An aluminium tool-changer body needs wear-proof sockets for its locating pins. Depths are measured down from the coupling face.

The pin is hardened steel, 4.98 mm across down to a depth of 2.8 mm, then tapers to 2.1 mm at 8.5 mm. Fitted, the socket must leave it 0.02 mm of play. The arm may bring the pin in up to 2 mm off centre.

The body offers a 7 H7 hole to 7.1 mm depth, opened to 8.1 mm in the top 1.9 mm. Below it a 4 mm hole runs on to 9 mm, for the pin's tip. Nothing may stand above the coupling face.

The side load is 400 N near the top, and there are a million entries. Temperature runs from -30 to 120 °C, and the socket must stay tight throughout. Each kit takes four, so 1,200 a year.

The pin would soon wear soft aluminium, so the bush is 420 stainless, turned, hardened, and ground inside and out in one holding to keep bore and seat concentric.

It is pressed in, 7.035 mm across. From room temperature to 120 °C the body's hole outgrows the steel by about 0.009 mm, so even a hole at the top of H7 still grips. Pressing closes the bore by an estimated 0.012 mm. It is therefore ground to 5.012 and ends at 5.00, which gives the 0.02 mm of play.

A collar, 8 across and 1.8 high, seats on the step and leaves the top 0.1 mm below the coupling face. The 0.8 mm bevel opens the mouth to 6.6 mm, which catches the 2.1 mm pin tip up to 2.2 mm off.

The length of 6.5 mm gives the press fit a long seat, and a small chamfer at the foot starts it straight.

A wheel cannot grind a sharp corner between seat and collar. It would leave a radius of 0.1 to 0.2 mm, which can hold the collar off the body's sharp step, and there is only 0.1 mm to spare below the coupling face. So the seat has a relief groove right under the collar, 0.4 mm wide and 0.1 mm deep, turned before hardening. That leaves 4.0 mm of full seat for the press fit, and a wall of 0.9 mm at the groove.

CAD program (build123d, mm):

```python
"""Guide bush. Z is its axis, zero at the collar's top, which sits 0.1 below the coupling face."""

from math import radians, tan
from build123d import *

DRILL_POINT = 140
EDGE = 0.3  # broken edges and hole mouths
GUIDE_D = 5
BUSH_COLLAR = 8
BUSH_COLLAR_H = 1.8
BUSH_MOUTH = 0.8
BUSH_D = 7
BUSH_L = 6.5
BUSH_PRESS = 0.035
BUSH_GROOVE_W = 0.4  # the grinding wheel runs out here, under the collar
BUSH_GROOVE_DEPTH = 0.1
BUSH_BORE = GUIDE_D + 0.012  # it closes to the pins' 5 when the bush is pressed in


def cut_hole(*steps, mouth=EDGE, point=False):
    """Cuts a stepped hole, (diameter, depth) by (diameter, depth), along -Z at the current locations."""
    outline, top = [(0, 0)], 0
    if mouth:
        outline, top = outline + [(steps[0][0] / 2 + mouth, 0)], mouth
    for d, depth in steps:
        outline, top = outline + [(d / 2, -top), (d / 2, -depth)], depth
    outline.append((0, -top - point * steps[-1][0] / 2 / tan(radians(DRILL_POINT / 2))))
    with BuildPart(mode=Mode.PRIVATE) as cutter:
        with BuildSketch(Plane.XZ):
            Polygon(*outline, align=None)
        revolve(axis=Axis.Z)
    add(cutter.part, mode=Mode.SUBTRACT)


r = (BUSH_D + BUSH_PRESS) / 2
with BuildPart() as bush:
    with BuildSketch(Plane.XZ):
        Polygon((0, 0), (BUSH_COLLAR / 2, 0), (BUSH_COLLAR / 2, -BUSH_COLLAR_H), (r - BUSH_GROOVE_DEPTH, -BUSH_COLLAR_H),
                (r - BUSH_GROOVE_DEPTH, -BUSH_COLLAR_H - BUSH_GROOVE_W), (r, -BUSH_COLLAR_H - BUSH_GROOVE_W), (r, EDGE - BUSH_L),
                (r - EDGE, -BUSH_L), (0, -BUSH_L), align=None)
    revolve(axis=Axis.Z)
    cut_hole((BUSH_BORE, BUSH_L), mouth=BUSH_MOUTH)

result = bush.part
```
